Please design the screw shaft of a small machine-tool axis; 2,000 a year. It turns in bearings and drives a nut through 3.175 mm balls on a 21.1 mm circle, right-handed, lead 5 mm.

Measure from the thrust shoulder. Towards the motor come a collar (bore 15.05, 7.5 long), two bearings (bore 15, 18 together), a second 7.5 mm collar, an M15 x 1 lock nut 10.5 long, and from 44.5 mm a coupling hub with a 12 mm bore, 15.5 long, and a 4 x 4 x 12 key. Towards the tail, the nut needs track up to 224 mm. There a 15 x 9 mm bearing sits against a second shoulder, held by a DIN 471 circlip 15 x 1.

The nut's wipers have a 20.3 mm bore. Thrust is 3.9 kN both ways, 4.5 kN at stall; torque is 4 N m. The fixed bearings must slide on by hand. We can't roll or grind threads.

Since the thread can be neither rolled nor ground, I start from Cf53 shaft bar that is already induction hardened and straightened, cut the groove with CBN tools and lap it. The bar is 20 mm, which clears the wipers by 0.15 mm a side. The hard layer is about 2 mm deep and the groove 1.1 mm, so the balls run on hard steel.

The groove runs out at both ends of the track. Its floor is at 17.8 mm diameter, so I make the thrust shoulder 17.5 mm: the groove passes over it and leaves the face whole. Against the collar's 15.05 mm bore that is 63 mm² of contact, or 72 MPa at stall.

The thrust journal is ground to 14.99 mm and the thread's crests are 14.9, so the bearings slide over both. Undercuts of 14.5 mm let the wheel run out at the shoulders. The smallest section that carries thrust is the 13.5 mm thread relief, at 4500 / 143 = 31 MPa plus the lock nut's clamping. Centre holes at both ends serve turning and grinding.

CAD program (CadQuery, mm):

```python
"""Ball screw."""

from math import cos, radians, sin, tan
import cadquery as cq

BEARING_BORE = 15
BEARING_W = 9
CLIP_GROOVE_D = 14.3
CLIP_GROOVE_W = 1.1
KEY_W = 4
KEY_L = 12
KEY_SEAT = 2.5
EDGE = 0.5
G6 = 0.02
SCREW_D, LEAD, TRACK_L = 20, 5, 224
BALL_CIRCLE = 21.1
ARCH_R, ARCH_OFFSET = 1.7, 0.075  # gothic arch as lapped: contact at 48 degrees, under 0.04 of axial play
ARCH_FROM, ARCH_TO = 30, 60  # degrees from the root; beyond, the flank runs straight on to the land
ROOT_W, ROOT_DEPTH = 1.25, 1.65  # grease channel under the balls, from their centres
COLLAR_L = 7.5
JOURNAL_D, THREAD_D = BEARING_BORE - 0.01, BEARING_BORE - 0.1  # 15 g6 and the crests of M15 x 1 6g: the fixed support slides on by hand
LOCK_T = 8
LOCK_BOSS = 2.5
HUB_L = 15.5
HUB_BORE = 12
STUB_D = HUB_BORE - G6  # the screw's coupling journal
BEARINGS_Z = -COLLAR_L - 2 * BEARING_W
LOCK_Z = BEARINGS_Z - COLLAR_L
THREAD_Z, RELIEF_W, RELIEF_D = LOCK_Z + 2, 2, 13.5  # M15 x 1 and its relief
HUB_Z = LOCK_Z - LOCK_BOSS - LOCK_T - 1
DRIVE_END, TAIL_END = HUB_Z - HUB_L + EDGE, TRACK_L + 13
KEY_Z = HUB_Z - HUB_L / 2
SHOULDER_D, UNDERCUT_W, UNDERCUT_D = 17.5, 2, 14.5
CENTRE_D, CENTRE_DEPTH = 2.9, 2.5  # centre holes


def section(points):
    """Half section of a turned piece, from (diameter, z) pairs."""
    return cq.Workplane("XZ").polyline([(d / 2, z) for d, z in points]).close()


def on_arch(angle):
    """Depth from the balls' centres and half width of the track, at an angle from its root."""
    return ARCH_R * cos(radians(angle)) - ARCH_OFFSET, ARCH_R * sin(radians(angle)) - ARCH_OFFSET


def arch():
    """Section of the ball track on the screw."""
    end, width = on_arch(ARCH_TO)
    half = [(ROOT_DEPTH, ROOT_W / 2), on_arch(ARCH_FROM), on_arch(45), (end, width), (0, width + end / tan(radians(ARCH_TO)))]
    near, far = ([(BALL_CIRCLE / 2 - depth, way * z) for depth, z in half] for way in (1, -1))
    return (
        cq.Workplane("XZ")
        .moveTo(*near[1])
        .lineTo(*near[0])
        .lineTo(*far[0])
        .lineTo(*far[1])
        .threePointArc(far[2], far[3])
        .lineTo(*far[4])
        .lineTo(*near[4])
        .lineTo(*near[3])
        .threePointArc(near[2], near[1])
        .close()
    )


def track(start, length):
    """The ball track turn by turn, running out beyond both ends."""
    helix = cq.Wire.makeHelix(LEAD, LEAD, BALL_CIRCLE / 2)
    turn = arch().sweep(helix, isFrenet=True).val()
    return cq.Workplane().newObject(
        [turn.moved(cq.Location((0, 0, start + i * LEAD))) for i in range(-1, length // LEAD + 2)]
    )


def screw_outline():
    """(diameter, z) along the screw, from the coupling's end."""
    run_out = (SCREW_D - SHOULDER_D) / 2
    clip = TRACK_L + BEARING_W
    return [
        (STUB_D - 2 * EDGE, DRIVE_END), (STUB_D, DRIVE_END + EDGE), (STUB_D, HUB_Z),
        (RELIEF_D, HUB_Z), (THREAD_D, HUB_Z + 0.7), (THREAD_D, THREAD_Z - RELIEF_W),
        (RELIEF_D, THREAD_Z - RELIEF_W), (RELIEF_D, THREAD_Z), (JOURNAL_D - 2 * EDGE, THREAD_Z), (JOURNAL_D, THREAD_Z + 2 * EDGE),
        (JOURNAL_D, -UNDERCUT_W), (UNDERCUT_D, -UNDERCUT_W), (UNDERCUT_D, 0),
        (SHOULDER_D, 0), (SCREW_D, run_out), (SCREW_D, TRACK_L - run_out), (SHOULDER_D, TRACK_L),
        (UNDERCUT_D, TRACK_L), (UNDERCUT_D, TRACK_L + UNDERCUT_W), (BEARING_BORE, TRACK_L + UNDERCUT_W),
        (BEARING_BORE, clip), (CLIP_GROOVE_D, clip), (CLIP_GROOVE_D, clip + CLIP_GROOVE_W), (BEARING_BORE, clip + CLIP_GROOVE_W),
        (BEARING_BORE, TAIL_END - EDGE), (BEARING_BORE - 2 * EDGE, TAIL_END)]


screw = section(
    [(0, DRIVE_END + CENTRE_DEPTH), (CENTRE_D, DRIVE_END), *screw_outline(), (CENTRE_D, TAIL_END), (0, TAIL_END - CENTRE_DEPTH)]
).revolve(360, (0, 0, 0), (0, 1, 0))

# The track is not rolled, but cut in Cf53 bar that is already hardened and straightened, and then lapped
screw = screw.cut(track(0, TRACK_L))

# key seat
key_seat = (
    cq.Workplane("YZ", origin=(-HUB_BORE / 2, 0, KEY_Z))
    .slot2D(KEY_L, KEY_W, 90)
    .extrude(KEY_SEAT)
)
screw = screw.cut(key_seat)

result = screw
```
